This rib stands in a drone's wing, just outboard of a rotor boom, and takes half of the boom's load. Measured from the wing's datum (x forward, z up), the skins' insides lie at z = 18.3 and −10.8 at x = 116, at 24.3 and −13.8 at x = 44, and at 10.5 and −9.4 at x = −100. The trailing edge is at x = −209, and a foam nose piece has a notch ending at x = 142.

Through it pass tubes of 22 mm (x = 77, z = 4) and 12 mm (x = −50, z = 0), a 14 mm spar swept 22.5 degrees (x = −24.5, z = 3), and a servo lead with an 8 × 3 mm plug. Two metal bars end in it with tenons 9 × 6.35 mm at x = 100 and −116, centred at z = −0.8; each can push or pull 46 N. Make 400 a year.

Two concentrated loads enter this rib, and it must pass them to tubes, spar and skins. Birch plywood, 3 mm thick, takes them on edge: 46 N on a 9 × 3 mm tenon seat is 1.7 MPa. Laser cutting gives the curved outline and all openings in one pass.

The tubes get round holes with 0.2 mm of play. The spar crosses at an angle, so its opening is a slot, 16.8 × 14.2 mm. The bars' slots are 9.2 × 6.55 mm, and 7 mm of wood remains between the front one and the large tube. About 6 mm remains under that tube.

The only other opening is a 14 × 9 mm slot at x = 22, which lets the servo's plug through; the rest stays solid for the boom's load. The rib ends 30 mm ahead of the trailing edge, where the wing becomes thin.

The part in FreeCAD (millimetres):

```python
"""Outer boom rib, lying flat: x and y here are the wing's x and z, from the same datum, and the thickness runs along z."""

import math
import FreeCAD as App
import Part
from FreeCAD import Vector

SIDES = (1, -1)  # upper and lower
PLY = 3
GLUE = 0.1
PLAY = 0.2
LEAD_X, LEAD_SWEEP, TRAIL_X, TRAIL_SWEEP = 385, 30, -70, 19  # where the edges meet the centreline, and their sweep
ROOT_Y = 235
ROOT_GAP = 0.4
WING_Y = ROOT_Y + ROOT_GAP
SECTION = {1: (0.17, 0.21, 0.12, 0.05), -1: (0.11, 0.09, 0.10, 0.11)}  # shape factors of the reflexed 11 % section, above and below
TRAIL_HALF = 0.2
SPAR_X = 45.5
SPAR_Z = 3
SPAR_SWEEP = 22.5
SPAR_D = 14
JOINERS = {"main": (77, 4, 20, 458), "rear": (-50, 0, 10, 406)}  # x, z, diameter, y of the sleeve's end
TUBE_WALL = 1
RIB_TAIL = 30
CORE_NOTCH = 9
CLAMP_X = (100, -116)
HARDPOINT = (13, 46, 6.35)
HARDPOINT_TENON = 9
HARDPOINT_Z = -4


def tan(degrees):
    return math.tan(math.radians(degrees))


def cos(degrees):
    return math.cos(math.radians(degrees))


def lead(y):
    return LEAD_X - y * tan(LEAD_SWEEP)


def trail(y):
    return TRAIL_X - y * tan(TRAIL_SWEEP)


def ordinate(share, y, side):
    """Height of the wing section over the chord plane, or depth under it, at a share of its chord."""
    s = min(max(share, 0), 1)
    shape = sum(math.comb(3, i) * k * s ** i * (1 - s) ** (3 - i) for i, k in enumerate(SECTION[side]))
    return (lead(y) - trail(y)) * math.sqrt(s) * (1 - s) * shape + TRAIL_HALF * s


def wing_height(x, y, side):
    return ordinate((lead(y) - x) / (lead(y) - trail(y)), y, side)


def spar_x(y):
    return SPAR_X - (y - WING_Y) * tan(SPAR_SWEEP)


def frame_outline(y, start, end, height):
    """The outline of an upright plate that stands at y between two skins, from start to end along it."""
    stations = [start + (end - start) * (1 - cos(180 * k / 24)) / 2 for k in range(25)]
    curves = []
    for side in SIDES:
        points = []
        for u in stations:
            room = min(height(u + du, y + w, side) for du in (-GLUE, GLUE) for w in (0, PLY))
            points.append(Vector(u, side * (room - GLUE), 0))
        curves.append(points)
    top, bottom = curves
    upper, lower = Part.BSplineCurve(), Part.BSplineCurve()
    upper.interpolate(top)
    lower.interpolate(bottom)
    return Part.Face(Part.Wire([
        lower.toShape(),
        Part.makeLine(bottom[-1], top[-1]),
        upper.toShape(),
        Part.makeLine(top[0], bottom[0]),
    ]))


def slot(x, z, long, high):
    """A cutter for a slot with round ends, by its centre and overall size."""
    r = high / 2
    a = long / 2 - r
    p1, p2 = Vector(x - a, z - r, 0), Vector(x + a, z - r, 0)
    p3, p4 = Vector(x + a, z + r, 0), Vector(x - a, z + r, 0)
    wire = Part.Wire([
        Part.makeLine(p1, p2),
        Part.Arc(p2, Vector(x + a + r, z, 0), p3).toShape(),
        Part.makeLine(p3, p4),
        Part.Arc(p4, Vector(x - a - r, z, 0), p1).toShape(),
    ])
    return Part.Face(wire).extrude(Vector(0, 0, PLY))


y, windows = 403, [(22, 14, 9)]  # y of the inner face; windows as x, length, height
tail = trail(y) + RIB_TAIL
rib = frame_outline(y, tail, lead(y + PLY) - CORE_NOTCH, wing_height).extrude(Vector(0, 0, PLY))

cuts = [slot(spar_x(y + PLY / 2), SPAR_Z, SPAR_D / cos(SPAR_SWEEP) + PLY * tan(SPAR_SWEEP) + 2 * PLAY, SPAR_D + PLAY)]
for x, z, d, end in JOINERS.values():
    if y < end:
        cuts.append(Part.makeCylinder(d / 2 + TUBE_WALL + PLAY / 2, PLY, Vector(x, z, 0)))
for x, long, high in windows:
    cuts.append(slot(x, (wing_height(x, y, 1) - wing_height(x, y, -1)) / 2, long, high))
for x in CLAMP_X:
    wide, high = HARDPOINT_TENON + PLAY, HARDPOINT[2] + PLAY
    cuts.append(Part.makeBox(wide, high, PLY, Vector(x - wide / 2, HARDPOINT_Z + HARDPOINT[2] / 2 - high / 2, 0)))

for cutter in cuts:
    rib = rib.cut(cutter)

result = rib
Part.show(result)
```
